Inside a food suction cup, a soft rubber neck has to be held up against a steel fitting, and the cup's air has to pass through whatever holds it. Technicians take this part out to change the rubber. Heights are from the fitting's underside, on the cup's axis.

- Fitting: an M12 × 1 socket, threaded up to 3.9 mm, with a flat floor at 5.5 mm and an 8.2 mm air bore above.
- Neck: bore 12.2 mm, underside to be held at 3 mm below, bearing face out to 19 mm diameter. A ridge on the fitting, 17 to 19 mm in diameter at its tip, reaches 1.5 mm below, into a groove in the neck's top, and presses 0.3 mm into the groove's floor.
- The way in, from below, is 25.4 mm wide. Tools are metric hexagon keys.
- Flat food rises to 10.1 mm below. Domes of 20 mm radius may touch the part and must not shut off the air.
- Air passage at least 8 mm. Pull 25.5 N.
- Food contact, daily chlorinated washing.
- Quantity: 5,000 a year.

A hollow screw does both jobs: its head carries the neck and its 8.2 mm bore carries the air. It is turned from 316L bar for the wash.

The shank is 8.5 mm long under the head, so its end meets the socket's floor just as the head reaches 3 mm. The squeeze on the rubber then doesn't depend on the torque. At 3 N m the end presses with about 1,250 N on 32 mm², some 40 MPa.

The 20 mm head bears on the neck with an 18.4 mm flat and passes the way in. At 2.5 mm thick it ends 4.6 mm short of flat food. A dome can still reach it, so the face has a rounded 14 mm dish and three slots right across, 3 mm wide and 1.6 mm deep, which keep air moving.

An 8 mm hexagon is broached right through, leaving no blind pocket for dirt. Its corners leave 0.7 mm under the thread.

The model, in OpenSCAD:

```openscad
// Retainer. Hollow screw with a hexagon socket, and a flat head that is dished and slotted. Heights are the fitting's.

$fn = 96;
eps = 0.01;

NECK_H = 3;
BORE_D = 8.2;
BORE_CHAMFER = 0.2;
ROOT_R = 0.5;  // in inside corners, so that no dirt stays
SOCKET_DEPTH = 5.5;  // the retainer's end seats on this floor, which sets the squeeze and shuts its thread off from the air
SCREW_D = 12;  // M12 x 1
SCREW_CHAMFER = 0.6;
HEX_KEY = 8;  // socket for an ISO 2936 key
HEX_PLAY = 0.1;
HEAD_D = 20;  // passes the way in, 25.4 mm wide
HEAD_H = 2.5;  // at the full stroke it is 4.6 mm clear of flat food, and clear of buns down to a radius of 25
HEAD_R = 0.8;
DISH_D = 14;  // a 90 degree dish, in which smaller round food lands
DISH_R = 2;
SLOTS = 3;  // right across the head: they keep the air way open when food covers the dish
SLOT_W = 3;
SLOT_DEPTH = 1.6;
HEAD_FACE = -NECK_H - HEAD_H;
DISH_DEPTH = (DISH_D - BORE_D) / 2;

// Points of an arc from angle a to angle b
function arc(centre, r, a, b) =
    let (n = ceil($fn * abs(b - a) / 360))
    [for (i = [0:n]) centre + r * [cos(a + (b - a) * i / n), sin(a + (b - a) * i / n)]];

// Half section, as (r, z)
module section() {
    polygon(concat(
        [[BORE_D / 2, HEAD_FACE + DISH_DEPTH]],
        arc([DISH_D / 2 + DISH_R * tan(22.5), HEAD_FACE + DISH_R], DISH_R, 225, 270),
        arc([HEAD_D / 2 - HEAD_R, HEAD_FACE + HEAD_R], HEAD_R, 270, 360),
        arc([HEAD_D / 2 - HEAD_R, -NECK_H - HEAD_R], HEAD_R, 0, 90),
        arc([SCREW_D / 2 + ROOT_R, -NECK_H + ROOT_R], ROOT_R, 270, 180),
        [
            [SCREW_D / 2, SOCKET_DEPTH - SCREW_CHAMFER],
            [SCREW_D / 2 - SCREW_CHAMFER, SOCKET_DEPTH],
            [BORE_D / 2 + BORE_CHAMFER, SOCKET_DEPTH],
            [BORE_D / 2, SOCKET_DEPTH - BORE_CHAMFER]
        ]
    ));
}

module slot_section() {
    offset(r = ROOT_R)
        square([SLOT_W - 2 * ROOT_R, 2 * SLOT_DEPTH - 2 * ROOT_R], center = true);
}

difference() {
    // Head and shank round the air bore
    rotate_extrude() section();

    // Hexagon socket, right through
    translate([0, 0, HEAD_FACE - eps])
        linear_extrude(SOCKET_DEPTH - HEAD_FACE + 2 * eps)
            circle(r = (HEX_KEY + HEX_PLAY) / 2 / cos(30), $fn = 6);

    // Air slots across the head, with round corners that wash clean
    for (slot = [0:SLOTS - 1])
        translate([0, 0, HEAD_FACE])
            rotate([0, 0, slot * 180 / SLOTS])
                rotate([90, 0, 90])
                    linear_extrude(2 * HEAD_D, center = true)
                        slot_section();
}
```
